Two cams turn a wafer turret in 120° steps by pushing six rollers, and this wheel carries the rollers on the turret's spindle. Datum: the spindle's axis, the wheel's mid-plane, and the key at 0°.

- Spindle: 15 mm, with a key 5 mm wide whose top is 9.5 mm from the axis. An 18 mm shoulder at height 4 and a sleeve at −4 clamp the wheel.
- Rollers: 19 mm, with 8 mm press-in studs, on radius 42. Three hang below at 90°, 210° and 330°; three stand above at 30°, 150° and 270°.
- Cams: inner faces at heights ±5.
- Home sensor: a 5 mm slot at mid-height must be interrupted at 260° only. Its prongs begin at radius 53, its floor lies at about 62.
- The cams' hub, radius 40, turns 100 mm away.
- Station accuracy ±0.1°; 22 N m in a jam, estimated.
- Clean air. 60 a year.

At radius 42, ±0.1° is only 0.07 mm, so the rollers' places decide the accuracy. Bore and six stud seats are therefore machined in one set-up, in a disc milled from C45 plate and blackened. The seats are reamed through, so each roller can be pressed in from its own side.

The disc is 8 mm thick, which leaves 1 mm to each cam. Its 98 mm diameter keeps 3 mm of metal outside the stud seats and stays clear of the sensor's prongs.

The home flag is a fin of the same piece, so it cannot slip against the rollers. It is milled down to 2 mm, as the full 8 mm would not enter the slot. It reaches radius 58.5: well into the sensor, yet 100 − 58.5 − 40 = 1.5 mm from the cams' hub. Its root has 3.5 mm radii.

In a jam the key presses with 22 N m / 7.5 mm = 2930 N on 2.4 × 8 mm, about 150 MPa. Steel takes that.

CAD program (build123d, mm):

```python
"""Index wheel. Its mid-plane, the datum for heights, lies at z = 14 here."""

from math import cos, hypot, radians, sin
from build123d import *

UP = (0, 0, 1)
DOWN = (0, 0, -1)
RIGHT = (1, 0, 0)
BACK = (0, 1, 0)
CUT = Mode.SUBTRACT


def polar(radius, angle, *height):
    return (radius * cos(radians(angle)), radius * sin(radians(angle)), *height)


BEARINGS = {"686": (6, 8.2, 13, 5), "6003": (17, 22.8, 35, 10), "6805": (25, 28.8, 37, 7), "6902": (15, 19.2, 28, 7), "6903": (17, 21.2, 30, 7),
            "thin": (114.3, 118.7, 127, 6.35)}  # bore, inner ring, outside, width
LEAD_IN = 0.5
MILL_RADIUS = 3.5
FOLLOWER_RADIUS = 42
FOLLOWER_STUD = 8
FOLLOWER_ANGLES = ((90, 210, 330), (30, 150, 270))  # under and over the wheel
INDEX_WHEEL_D, INDEX_WHEEL_Z, STATION_FIN, STATION_FIN_ANGLE, FIN_SPAN, FIN_Z = 98, (10, 18), 58.5, 260, 6, (13, 15)
INDEX_WHEEL_THICK = INDEX_WHEEL_Z[1] - INDEX_WHEEL_Z[0]
KEY = 5
KEYWAY_TOP = 9.8


def block(xs, ys, zs, mode=Mode.ADD):
    with Locations((min(xs), min(ys), min(zs))):
        Box(abs(xs[1] - xs[0]), abs(ys[1] - ys[0]), abs(zs[1] - zs[0]), align=Align.MIN, mode=mode)


def outline(corners):
    """A polygon; a third number rounds that corner."""
    with BuildSketch() as sketch:
        with BuildLine():
            Polyline([c[:2] for c in corners], close=True)
        make_face()
        for x, y, radius in (c for c in corners if len(c) == 3):
            fillet(sketch.vertices().sort_by_distance((x, y, 0))[0], radius)
    return sketch.sketch


def prism(shape, span, axis="z", mode=Mode.ADD):
    """Extrudes corners or a sketch, drawn in (x, y), (x, z) or (y, z), over a span of the third axis."""
    plane, way = {"z": (Plane.XY, UP), "y": (Plane.XZ, BACK), "x": (Plane.YZ, RIGHT)}[axis]
    sketch = outline(shape) if isinstance(shape, list) else shape
    extrude(Pos(Vector(way) * span[0]) * (plane * sketch), span[1] - span[0], dir=way, mode=mode)


def rounds(starts, way, d, length, mode=Mode.ADD):
    with Locations(*[Plane(start, z_dir=way) for start in starts]):
        Cylinder(d / 2, length, align=(Align.CENTER, Align.CENTER, Align.MIN), mode=mode)


def drill(starts, way, d, depth):
    rounds(starts, way, d, depth, CUT)


def disc(d, zs, at=(0, 0), mode=Mode.ADD):
    rounds([(*at, zs[0])], UP, d, zs[1] - zs[0], mode)


def sector(radii, angles):
    with BuildSketch() as sketch:
        with BuildLine():
            arcs = [CenterArc((0, 0), r, angles[0], angles[1] - angles[0]) for r in radii]
            for end in (0, 1):
                Line(arcs[0] @ end, arcs[1] @ end)
        make_face()
    return sketch.sketch


def seat_bore(mouth, way, d, deep, lead_in=LEAD_IN):
    """A bore that fits, with a lead-in at its mouth."""
    drill([mouth], way, d, deep)
    with Locations(Plane(mouth, z_dir=way)):
        Cone(d / 2 + lead_in, d / 2, lead_in, align=(Align.CENTER, Align.CENTER, Align.MIN), mode=CUT)


with BuildSketch() as finned:
    Circle(INDEX_WHEEL_D / 2)
    add(sector((FOLLOWER_RADIUS, STATION_FIN), (STATION_FIN_ANGLE - FIN_SPAN / 2, STATION_FIN_ANGLE + FIN_SPAN / 2)))  # the one flag for the home sensor
    fillet([v for v in finned.vertices() if hypot(v.X, v.Y) < STATION_FIN - 1 and abs(v.Y) > 1], MILL_RADIUS)
with BuildPart() as p:
    disc(INDEX_WHEEL_D, INDEX_WHEEL_Z)
    prism(finned.sketch, FIN_Z)
    seat_bore((0, 0, INDEX_WHEEL_Z[1]), DOWN, BEARINGS["6902"][0], INDEX_WHEEL_THICK)
    block((0, KEYWAY_TOP), (-KEY / 2, KEY / 2), INDEX_WHEEL_Z, CUT)
    drill([polar(FOLLOWER_RADIUS, a, INDEX_WHEEL_Z[0]) for row in FOLLOWER_ANGLES for a in row], UP, FOLLOWER_STUD, INDEX_WHEEL_THICK)

result = p.part
```
